Please design the far-side rail of a 93 kg trolley. It joins the wheel axle, the castor deck, the motor bed and a side plate.

Distances are behind the axle centre, heights from the floor. The rail's outer face is the sideways datum.
- Axle: 12 mm end at height 80, with a 15 mm shoulder bearing on the inside.
- Deck: its side lies 3 inboard; M6 threads at 465, 593 and 721, height 128.
- Motor bed and side-plate foot stand on the rail at height 180. M6 bolts come down 21 inboard, at 493 and 723 for the bed, and 65, 105, 184 and 274 for the foot.
- Castors pivot 691 behind the axle and 55 inboard. Their pedals sweep beneath the rail, 90 out and up to height 111.
- A reel turns 68 inboard. The tyre runs 2 outside.

The axle pushes up with 250 N, three times that over sills. Wet, greasy floors. The motor runs on 230 V mains, and the frame's pieces are earthed through the bare seats of their screws. 300 a year.

The rail needs a flat top for bed and plate and an upright web for deck and axle, so I fold one angle from 3 mm S235: laser-cut, one bend, powder coated except in the nut holes and under the heads of the three deck screws, where bare steel carries the earth. The 36 mm flange carries the bolts and stays clear of the reel.

The web must reach below the axle at height 80 yet pass over the castors. It is 138 deep in front, down to height 42, and 66 behind, down to 114, which leaves 3 over the pedals. Radii of 25 ease the step between.

Along the shallow section the axle load's moment grows until the deck begins to help at its first screw, 465 behind the axle: at most 250 N × 465 = 116 N·m. With a section modulus of about 2600 mm³ through the screw's hole that is 45 MPa, or 134 over a sill, against a yield of 235.

Six 8.7 mm holes in the flange take pressed-in M6 nuts, so nobody has to hold a nut under the rail. The deck gets three 6.6 mm clearance holes and the axle a 12.2 mm hole.

The model, in build123d:

```python
"""Far rail. x runs forward, with the axle at x = -7; z is the height from the floor; the outer face is y = 0, and inboard is -y.
RAIL_Y, FLANGE_Y and BOLT_Y count from the trolley's middle."""

from functools import cache
from build123d import *

Y = Vector(0, 1, 0)
Z = Vector(0, 0, 1)
SIDES = (-1, 1)  # near, far
CLEAR = {4: 4.5, 5: 5.5, 6: 6.6, 8: 9}
CLINCH = {4: (5.4, 7.9, 2), 5: (6.4, 8.7, 2), 6: (8.7, 11, 4)}  # shank, body, height
FRAME_T = 3
RAIL_Y, RAIL_TOP, RAIL_REAR, RAIL_FRONT = 245, 180, -762, 28
RAIL_LOW, RAIL_DEEP, RAIL_STEP = 114, 42, (-362, -338)
FLANGE_Y, FLANGE_NOSE = 209, 22  # inner edge of the rails' top flanges, and its cut front corner
BOLT_Y = 224
FOOT_BOLT_X = (-281, -191, -112, -72)  # two in front, where a weight on the handle lifts the foot
DECK_X = -600
DECK_SCREW_PITCH = 128
DECK_SCREW_Z = 128
DECK_SCREW_X = [DECK_X + k * DECK_SCREW_PITCH for k in (-1, 0, 1)]
AXLE_X = -7
WHEEL_R = 80
WHEEL_SPACER_BORE = 12.2
MOTOR_BOX_X = -615
BED_T = 4
BED_BOLT_X = 115
BED_TOP = RAIL_TOP + BED_T


def on(point, way, across=None):
    """A place at the point whose z axis runs the given way."""
    return Plane(origin=point, z_dir=way, x_dir=across).location


def outline(*corners):
    """A polygon; a corner (u, v, r) is rounded."""
    with BuildSketch() as sketch:
        Polygon(*[c[:2] for c in corners], align=None)
        for u, v, r in [c for c in corners if len(c) == 3]:
            fillet(sketch.vertices().sort_by_distance((u, v, 0))[0], r)
    face = sketch.sketch.face()
    return face if face.normal_at().Z > 0 else -face


def folded(t, *points):
    """The section of sheet t thick on the left of a line that turns left by right angles; the inside radius is t."""
    line = [Vector(p) for p in points]
    lefts = [Z.cross((b - a).normalized()) * t for a, b in zip(line, line[1:])]
    inner = [p + n for p, n in zip(line, [lefts[0], *(a + b for a, b in zip(lefts, lefts[1:])), lefts[-1]])]
    bend = lambda row, r: [(p.X, p.Y, r) if 0 < k < len(row) - 1 else (p.X, p.Y) for k, p in enumerate(row)]
    return outline(*bend(line, 2 * t), *bend(inner, t)[::-1])


DECK_SCREWS = [on((x, s * RAIL_Y, DECK_SCREW_Z), Y * s) for s in SIDES for x in DECK_SCREW_X]
FOOT_BOLTS = [Pos(x, s * BOLT_Y, RAIL_TOP + FRAME_T) for s in SIDES for x in FOOT_BOLT_X]
BED_BOLTS = [Pos(MOTOR_BOX_X + a * BED_BOLT_X, s * BOLT_Y, BED_TOP) for s in SIDES for a in SIDES]


def within(frame, places):
    """Places of the product, seen from a piece's own origin."""
    return [frame.inverse() * at for at in places]


@cache
def make_near_rail():
    flange = RAIL_Y - FLANGE_Y
    with BuildPart() as rail:
        extrude(Plane.YZ * folded(FRAME_T, (flange, RAIL_TOP), (0, RAIL_TOP), (0, RAIL_DEEP)), amount=-RAIL_REAR, both=True)
        shape = outline((RAIL_REAR, RAIL_TOP), (RAIL_REAR, RAIL_LOW, 5), (RAIL_STEP[0], RAIL_LOW, 25), (RAIL_STEP[1], RAIL_DEEP, 25), (RAIL_FRONT, RAIL_DEEP, 30), (RAIL_FRONT, RAIL_TOP))
        extrude(Plane.XZ * shape, amount=flange, both=True, mode=Mode.INTERSECT)
        corner = outline((RAIL_FRONT, flange), (RAIL_FRONT - FLANGE_NOSE, flange), (RAIL_FRONT, flange - FLANGE_NOSE))
        extrude(Plane.XY.offset(RAIL_TOP) * corner, amount=-FRAME_T, mode=Mode.SUBTRACT)
        with Locations(*within(Pos(0, -RAIL_Y, 0), DECK_SCREWS[:3])):
            Hole(CLEAR[6] / 2, FRAME_T)
        with Locations(*[(at.position.X, RAIL_Y - BOLT_Y, RAIL_TOP) for at in FOOT_BOLTS[:len(FOOT_BOLT_X)] + BED_BOLTS[:2]]):
            Hole(CLINCH[6][0] / 2, FRAME_T)
        with Locations(on((AXLE_X, 0, WHEEL_R), Y)):
            Hole(WHEEL_SPACER_BORE / 2, FRAME_T)
    return rail.part


@cache
def make_far_rail():
    with BuildPart() as rail:
        add(make_near_rail())
        mirror(about=Plane.XZ, mode=Mode.REPLACE)
    return rail.part


result = make_far_rail()
```
